Air trapped in a spray nozzle has to be let out by hand before a drone flies, often with wet gloves. The nozzle body has a side port threaded M8 × 1 for 7 mm from its mouth. Below the thread the port is 7 mm wide, down to a depth of 9 mm. A loose 5 mm rubber ball lies in the port, and its outer side is 6.9 mm below the mouth when it just rests on its seat. The part to be designed presses the ball shut against 4.5 bar and, when slackened, lets air escape past it through a vent in the body. It is wetted by pesticides and disinfectants. We need 80,000 a year.

Pressure on the whole ball is only 0.45 MPa × 19.6 mm² = 9 N, so fingers and a plastic thread are enough. Acetal resists water and most sprays, and runs smoothly in a thread without grease. But many disinfectants are chlorine bleach or peracetic acid, and both attack it. The knob is therefore moulded in polypropylene, which stands both as dilute as they are sprayed and is strong enough for so light a load. It runs less smoothly, which matters little in a thread that is turned by hand.

The nozzle body is acetal, and its designer is asked to change it to polypropylene too. The nozzle's cap, the spray tip and the hose tee are also acetal, and chlorine attacks the polyurethane hoses; their designers are asked for materials that stand both disinfectants. Until all these pieces are changed, the drone's manual must bar bleach and peracetic acid and name other disinfectants, such as quaternary ammonium compounds.

The stem is 10 mm long. With its end 7.5 mm inside the port it squeezes the ball by 0.6 mm, the head still stands 2.5 mm clear of the body, and 6.5 mm of thread is engaged. The ball, not the head, therefore takes the tightening.

The head is 19 mm across and 8 mm high, with eight ribs that reach 23 mm for wet gloves. It is hollowed from the top to a 2.4 mm floor, and a 3 mm core runs down the stem but stops 2.5 mm short of its end, which stays closed over the ball. This keeps the walls near 2.5 mm and avoids sinks. The blank is moulded, and the M8 × 1 thread is cut on a lathe.

The model, in FreeCAD:

```python
"""Valve knob. Its stem presses a rubber ball into the bleed port.

Origin in the middle of the head's underside, 2.5 mm outside the port's mouth when shut; the stem points to -z, into the port.
"""

import math

import FreeCAD as App
import Part
from FreeCAD import Vector

DRAFT = 1  # degrees, on the head
VALVE_THREAD = 8
KNOB_D = 19
KNOB_H = 8
KNOB_STEM = 10


def tan(degrees):
    return math.tan(math.radians(degrees))


def peg(d, z0, z1, draft):
    """A round boss or core on the z axis: d across at z0, narrowing toward z1 by the draft."""
    high = abs(z1 - z0)
    way = Vector(0, 0, math.copysign(1, z1 - z0))
    return Part.makeCone(d / 2, d / 2 - high * tan(draft), high, Vector(0, 0, z0), way)


def oblong(x0, x1, y0, y1, r, z):
    """A closed wire round a rectangle with corners of radius r, at height z."""
    m = r * (1 - math.sqrt(0.5))  # from the sides to the middle of a corner's arc

    def line(a, b):
        return Part.LineSegment(Vector(*a, z), Vector(*b, z)).toShape()

    def arc(a, b, c):
        return Part.Arc(Vector(*a, z), Vector(*b, z), Vector(*c, z)).toShape()

    return Part.Wire([
        line((x0, y1 - r), (x0, y0 + r)),
        arc((x0, y0 + r), (x0 + m, y0 + m), (x0 + r, y0)),
        line((x0 + r, y0), (x1 - r, y0)),
        arc((x1 - r, y0), (x1 - m, y0 + m), (x1, y0 + r)),
        line((x1, y0 + r), (x1, y1 - r)),
        arc((x1, y1 - r), (x1 - m, y1 - m), (x1 - r, y1)),
        line((x1 - r, y1), (x0 + r, y1)),
        arc((x0 + r, y1), (x0 + m, y1 - m), (x0, y1 - r)),
    ])


def drafted(x0, x1, y0, y1, r, z0, z1, draft=DRAFT):
    """A prism with its outline at z0, narrowing toward z1 by the draft."""
    inset = abs(z1 - z0) * tan(draft)
    return Part.makeLoft([
        oblong(x0, x1, y0, y1, r, z0),
        oblong(x0 + inset, x1 - inset, y0 + inset, y1 - inset, max(r - inset, 0.5), z1),
    ], True, True)


def fluted(d, high, flutes):
    """The outside of a cap or knob with grip ribs."""
    cap = peg(d, 0, high, DRAFT)
    cap = cap.makeChamfer(0.8, [e for e in cap.Edges if e.CenterOfMass.z > high - 0.01])
    rib = drafted(d / 2 - 1.5, d / 2 + 2, -1.3, 1.3, 0.6, 0, high - 1.5)
    ribs = [rib.rotated(Vector(0, 0, 0), Vector(0, 0, 1), k * 360 / flutes) for k in range(flutes)]
    return cap.multiFuse(ribs).removeSplitter()


r = VALVE_THREAD / 2
knob = fluted(KNOB_D, KNOB_H, 8)
tip = Part.makeCone(r - 1, r - 0.03, 1, Vector(0, 0, -KNOB_STEM))
stem = Part.makeCone(r - 0.03, r + 0.04, KNOB_STEM - 1, Vector(0, 0, 1 - KNOB_STEM))
knob = knob.multiFuse([stem, tip]).removeSplitter()
knob = knob.cut(peg(KNOB_D - 5.4, KNOB_H, 2.4, DRAFT))
knob = knob.cut(peg(3, 2.4, 2.5 - KNOB_STEM, 2))

result = knob.removeSplitter()
Part.show(result)
```
